This part closes the rear of a dressing-table case, behind five drawers, and holds up the mirror. 3,000 a year, indoors.

Datum: centre of the bottom edge, in mm, with x to the right as seen from the inner face. Outline 1,062 x 255, with a kneehole 462 wide and 136 high left open.

6 mm dowels enter its inner face, 12 deep:
- walls: ±238.5 and ±523.5, heights 40 and 214
- runners: 0 and ±369 at height 146; ±369 at 10. Above each dowel the runner's nose, 22 wide and 9 high, reaches 4 mm into the frame and lies on a sill, at height 156 or 20
- kickers, in pairs 20 apart: centred at -48, -417 and 321 at height 234.5; -417 and 321 at 145.5.

Two mirror supports are bolted on from behind, M6, at ±201, heights 158 and 235. The nuts have an 8 mm barrel, a 25 mm flange and three 3 mm screws on a 17.5 circle. Each bolt pulls up to 125 N. An anti-tip strap pulls 125 N on a 4.2 mm screw at 0, height 240. A 3 mm back covers the outside; place its screws yourself.

I use 18 mm MDF, the thickness that takes a 13 mm dowel hole and still leaves 5 mm. Everything is cut from the inner face, so the board is never turned over on the router.

The runners' noses need an opening above each sill, and the drawers need no solid board behind them, so I open the frame there. That saves about 1.4 kg (0.104 m² x 18 mm at 750 kg/m³). The side windows are 236 mm wide. The centre one is only 240 mm, because the lower support nuts sit at its height. This leaves 111 mm of solid board between the window and the wall on each side for their flanges.

The nuts lie on the inner face, so the bolts pull them against the board instead of out of it. Their holes are 8.5 mm. The strap's screw has a 3 mm pilot in the middle of the 30 mm top rail. Eighteen pilots for the back are spread over the rails and stiles.

CAD program (FreeCAD, mm):

```python
"""Rear frame."""

import math
import FreeCAD as App
import Part
from FreeCAD import Vector

BOARD = 18
WALL_T = 15
CASE_W = 1062
CASE_H = 255
KNEE_W = 462
KNEE_H = 136
INNER_STILE, SIDE_OPENING = 20, 236
LOW_SILL, HIGH_SILL, DEEP_H, SHALLOW_H = 20, 156, 116, 69
CORNER_R = 3.5
REAR_WINDOW = 240  # behind the wide drawer
DOWEL_D = 6
FACE_HOLE = 13
DOWEL_HEIGHTS = (40, 214)
PILOT = {3: 2.1, 4.2: 3}
CASE_NUT_HOLE, CASE_NUT_PCD = 8.5, 17.5  # screw-on tee nuts for the mirror supports
TAPE_T = 0.5
HEEL_DOWN = 20
KICKER_ASIDE = 48
KICKER_DOWELS = (-10, 10)
SUPPORT_X = 201
CASE_BOLTS = (158, 235)
STRAP_UP = 240
WALL_XS = [s * x for s in (-1, 1) for x in ((KNEE_W + WALL_T) / 2, (CASE_W - WALL_T) / 2)]
SIDE_X = (KNEE_W + SIDE_OPENING) / 2 + INNER_STILE
# x, sill, width and height of each drawer's opening
DRAWERS = [
    (0, HIGH_SILL, REAR_WINDOW, SHALLOW_H),
    (-SIDE_X, HIGH_SILL, SIDE_OPENING, SHALLOW_H),
    (SIDE_X, HIGH_SILL, SIDE_OPENING, SHALLOW_H),
    (-SIDE_X, LOW_SILL, SIDE_OPENING, DEEP_H),
    (SIDE_X, LOW_SILL, SIDE_OPENING, DEEP_H),
]
KICKERS = [(x - KICKER_ASIDE, sill + h + TAPE_T + BOARD / 2) for x, sill, w, h in DRAWERS]
FRAME_DOWELS = [
    *[(x, y) for x in WALL_XS for y in DOWEL_HEIGHTS],
    *[(x, sill - HEEL_DOWN / 2) for x, sill, w, h in DRAWERS],
    *[(x + k, y) for x, y in KICKERS for k in KICKER_DOWELS],
]
STRAP_SCREW = [(0, STRAP_UP)]
CASE_NUTS = [(x, y) for x in (-SUPPORT_X, SUPPORT_X) for y in CASE_BOLTS]
BACK_SCREWS = [
    (s * x, y)
    for s in (-1, 1)
    for x, ys in ((505, (10, 127, 240)), (290, (10, 240)), (241, (10, 127)), (90, (146, 240)))
    for y in ys
]
CASE_NUT_SCREWS = [
    (x + CASE_NUT_PCD / 2 * math.cos(math.radians(a)), y + CASE_NUT_PCD / 2 * math.sin(math.radians(a)))
    for x, y in CASE_NUTS
    for a in (90, 210, 330)
]


def opening(x, y, w, h):
    block = Part.makeBox(w, h, BOARD, Vector(x - w / 2, y - h / 2, 0))
    uprights = [e for e in block.Edges if abs(e.Vertexes[0].Z - e.Vertexes[1].Z) > BOARD / 2]
    return block.makeFillet(CORNER_R, uprights)


def holes(body, points, d, depth=BOARD):
    return body.cut([Part.makeCylinder(d / 2, depth, Vector(x, y, BOARD - depth)) for x, y in points])


frame = Part.makeBox(CASE_W, CASE_H, BOARD, Vector(-CASE_W / 2, 0, 0))
frame = frame.cut(opening(0, 0, KNEE_W, 2 * KNEE_H))
for x, sill, w, h in DRAWERS:
    frame = frame.cut(opening(x, sill + h / 2, w, h))

frame = holes(frame, FRAME_DOWELS, DOWEL_D, FACE_HOLE)
frame = holes(frame, CASE_NUTS, CASE_NUT_HOLE)
frame = holes(frame, BACK_SCREWS + CASE_NUT_SCREWS, PILOT[3])
frame = holes(frame, STRAP_SCREW, PILOT[4.2])

result = frame
Part.show(result)
```
